An unused M3 air port has to be sealed under its plug. The port's hole is 2.5 mm across below the thread and ends in a flat floor 4.7 mm down, with a 1 mm air hole in its centre. The plug is a 3 mm long set screw, driven until it lies 0.1 mm below the face, so 1.6 mm remains between its tip and the floor. The seal holds dry air at 0.7 MPa, 0 to 60 °C. It must drop in through the thread, and come out again when a fitter moves the plug to another port. There are two such ports on each unit: 4,000 seals a year.

A plain disc is enough, since the screw supplies the pressure and the floor is flat. I die-cut it from NBR sheet, which suits dry air at these temperatures.

At 2 mm thick it is squeezed by 0.4 mm, a fifth, in the 1.6 mm under the plug. It covers the 1 mm air hole with 0.6 mm of rubber all round.

Its diameter of 2.2 mm drops freely through the 2.5 mm hole and leaves the rubber room to spread. The disc holds 7.6 mm³ and the space 7.9 mm³, so the screw reaches its depth without having to force rubber into the thread or the air hole.

CAD program (CadQuery, mm):

```python
"""Gasket."""

import cadquery as cq

GASKET_D, GASKET_T = 2.2, 2  # the plug squeezes it by a fifth

gasket = cq.Workplane("XY").circle(GASKET_D / 2).extrude(GASKET_T)

result = gasket
```
